A housing at the end of each drone arm carries the motor and cools its speed controller, which sheds about 25 W. Origin: rotor axis at the arm axis; x outward, z up.

- Arm: 35 mm tube ending at x = -53, with a 4.1 hole underneath at x = -74.5. An upper clamp half, 24 long, is centred at x = -103, with M3 screws at ±6 and y = ±25.
- Motor: 84.9 spigot seated at z = 4, flange 89 across, M3 threads at radius 37 on the diagonals.
- Controller: 70 across, flat back at z = -10.5, notched 10.3 round the motor screws.
- Spray bracket, on two of a drone's four housings, below at z = -18: 31 square, centred at x = -23, M3 at ±11.5.
- Leads of 8 and 3 mm from the tube; a 5 mm lamp facing outward at z = -6.

Thrust is 150 N, torque 6 N m. It works in spray; 1,200 a year.

Heat and alignment both ask for metal in one piece: the controller's heat goes straight into the floor, and the motor's seat is cut square to the tube socket. I mill it from 6061-T6.

The round body is 89 across, with an 81 room for the controller and an 85 register for the motor. Four 10 mm columns carry the motor screws and fit the controller's notches. The floor is 7.5 thick. Grooves 3 wide and 5 deep at 6 mm pitch leave 2.5 under the controller and give the grooved area about 2.7 times its flat surface. They stop at the spray bracket's pad.

The neck is 40 wide with a 35.2 socket. Its last 24.5 mm is open on top for the clamp half. An M4 thread underneath takes a screw into the tube's hole, which sets the rotor upright and keeps the pod on.

The leads enter by a 14 mm way. It leaves only 1 mm under the motor's seat. The thinnest place in the piece is 0.6 mm, where the bores for the two outer motor screws' heads cut into a fin; it carries no load. The columns run into the wall and part the gutter round the controller into four. Unused pad holes drain only the part toward the arm, and where the spray bracket hangs, its screws fill all four. So each part has a 4 mm drain of its own, right through the floor between the controller and the wall: at x = 1.5, y = 37.7 and -37.7; at x = 37.5, y = 0; and at x = -33.5, y = 18, which is 0.5 clear of the bracket.

CAD program (build123d, mm):

```python
"""Pod housing."""

import math
from build123d import *

TUBE_D = 35
TUBE_PLAY = 0.2
LEAD_IN = 0.5  # chamfer at the mouth of the tube socket
CLEAR = {3: 3.4, 4: 4.5, 5: 5.5}
SPLIT = 0.4
POD_R, POD_TOP, POD_BOTTOM, POD_FLOOR, POD_ROOM_R, REGISTER_R, REGISTER_Z = 44.5, 6, -18, -10.5, 40.5, 42.5, 4
NECK_END, NECK_START, NECK_W, NECK_BOTTOM, NECK_ROUND, SOCKET_END = -115, -46, 40, -25, 10, -53
CAP_L = 24
CAP_W = 60
CAP_SCREWS = ((-6, -25), (6, -25), (-6, 25), (6, 25))
CAP_X, EAR_BOTTOM = NECK_END + CAP_L / 2, -8
FIN_PITCH, FIN_GAP, FIN_DEPTH = 6, 3, 5
LOCATOR_X = -74.5
COLUMN_CIRCLE, COLUMN_R, COLUMN_SEAT, COLUMN_BORE = 37, 5, -9.5, 6.5
LEAD_D, LEAD_L, LEAD_Z, LED_Z = 14, 14.5, -4, -6
ROD_X, PAD, PAD_SCREWS = -23, 32, 11.5
DRAIN_D, DRAINS = 4, ((1.5, -37.7), (1.5, 37.7), (37.5, 0), (-33.5, 18))  # one in each part of the gutter round the controller, clear of the spray bracket
UP, DOWN = (Align.CENTER, Align.CENTER, Align.MIN), (Align.CENTER, Align.CENTER, Align.MAX)
CUT = Mode.SUBTRACT


def sin(a):
    return math.sin(math.radians(a))


def cos(a):
    return math.cos(math.radians(a))


def facing(origin, z, x=None):
    return Plane(origin, x_dir=x, z_dir=z).location


def sink(d, depth):
    """A flat-bottomed hole down from each current location."""
    Cylinder(d / 2, depth, align=DOWN, mode=CUT)


def lead_in(d):
    """A chamfer on the mouth of the hole at each current location."""
    Cone(d / 2, d / 2 + LEAD_IN, LEAD_IN, align=DOWN, mode=CUT)


def corners_near(sketch, *spots):
    return [min(sketch.vertices(), key=lambda v: math.dist((v.X, v.Y), spot)) for spot in spots]


def on_circle(radius, angles=(45, 135, 225, 315)):
    return [(radius * cos(a), radius * sin(a)) for a in angles]


COLUMNS = on_circle(COLUMN_CIRCLE)
PAD_HOLES = [(ROD_X + x, y) for x in (-PAD_SCREWS, PAD_SCREWS) for y in (-PAD_SCREWS, PAD_SCREWS)]
NECK_GAPS = [x for k in range(11) for x in [NECK_START - FIN_PITCH * k - 4.5] if x != LOCATOR_X]
POD_GAPS = [FIN_PITCH * k + 1.5 for k in range(-7, 7)]

cap_end = NECK_END + CAP_L
with BuildPart() as pod:
    with BuildSketch(Plane.XY.offset(POD_BOTTOM)) as plan:
        Circle(POD_R)
        Rectangle(-NECK_END, NECK_W, align=(Align.MAX, Align.CENTER))
        root = -math.sqrt(POD_R**2 - NECK_W**2 / 4)
        fillet(corners_near(plan, (root, -NECK_W / 2), (root, NECK_W / 2)), 8.5)
    extrude(amount=POD_TOP - POD_BOTTOM)
    with BuildSketch(Plane.YZ.offset(NECK_START)) as neck:
        with Locations((0, NECK_BOTTOM)):
            Rectangle(NECK_W, NECK_W / 2 - NECK_BOTTOM, align=(Align.CENTER, Align.MIN))
        fillet(neck.vertices().group_by(Axis.Y)[-1], NECK_ROUND)
    extrude(amount=NECK_END - NECK_START)
    with BuildSketch(Plane.XY.offset(EAR_BOTTOM)) as ears:
        with Locations((CAP_X, 0)):
            Rectangle(CAP_L, CAP_W)
        with Locations((cap_end, 0)):
            Rectangle(20, NECK_W)
        fillet(corners_near(ears, (cap_end, -NECK_W / 2), (cap_end, NECK_W / 2)), 5.2)
    extrude(amount=-SPLIT - EAR_BOTTOM)
    with Locations((CAP_X, 0, -SPLIT)):  # saddle for the tube cap
        Box(CAP_L + 1, CAP_W + 2, NECK_W, align=UP, mode=CUT)
    with Locations(facing((NECK_END, 0, 0), (-1, 0, 0))):
        sink(TUBE_D + TUBE_PLAY, SOCKET_END - NECK_END)
        lead_in(TUBE_D + TUBE_PLAY)
    with Locations(facing((LOCATOR_X, 0, NECK_BOTTOM), (0, 0, -1))):
        sink(4, -NECK_BOTTOM)  # M4
    with Locations(facing((SOCKET_END, 0, LEAD_Z), (-1, 0, 0))):
        sink(LEAD_D, LEAD_L)
    with BuildSketch(Plane.XY.offset(POD_FLOOR)) as room:  # for the speed controller
        Circle(POD_ROOM_R)
        with Locations(*COLUMNS):
            Circle(COLUMN_R, mode=CUT)
        fillet([v for v in room.vertices() if abs(v.Y) > 1 and Vector(v).length > POD_ROOM_R - 0.01], 4.2)
    extrude(amount=POD_TOP - POD_FLOOR, mode=CUT)
    with Locations((0, 0, POD_TOP)):
        sink(2 * REGISTER_R, POD_TOP - REGISTER_Z)
    with BuildSketch(Plane.XY.offset(NECK_BOTTOM)):  # cooling fins
        with Locations(*((x, 0) for x in NECK_GAPS)):
            Rectangle(FIN_GAP, NECK_W + 2)
    extrude(amount=FIN_DEPTH, mode=CUT)
    with BuildSketch(Plane.XY.offset(POD_BOTTOM)):
        for x in POD_GAPS:  # the gaps stop at the spray bracket's pad
            if abs(x - ROD_X) < PAD / 2 + FIN_GAP:
                with Locations((x, -PAD / 2 - 20), (x, PAD / 2 + 20)):
                    SlotOverall(40, FIN_GAP, rotation=90)
            else:
                with Locations((x, 0)):
                    Rectangle(FIN_GAP, 2 * POD_R + 2)
    extrude(amount=FIN_DEPTH, mode=CUT)
    with Locations(*((x, y, REGISTER_Z) for x, y in COLUMNS)):
        sink(CLEAR[3], 30)
    with Locations(*((x, y, COLUMN_SEAT) for x, y in COLUMNS)):
        sink(COLUMN_BORE, COLUMN_SEAT - POD_BOTTOM)
    with Locations(*((x, y, POD_FLOOR) for x, y in PAD_HOLES), *((CAP_X + x, y, -SPLIT) for x, y in CAP_SCREWS)):
        sink(3, 8)  # M3; where no spray bracket hangs, the pad's holes drain the gutter toward the arm
    with Locations(facing((POD_R, 0, LED_Z), (1, 0, 0))):
        sink(5.1, 6)
    with Locations(*((x, y, POD_FLOOR) for x, y in DRAINS)):
        sink(DRAIN_D, 8)

result = pod.part
```
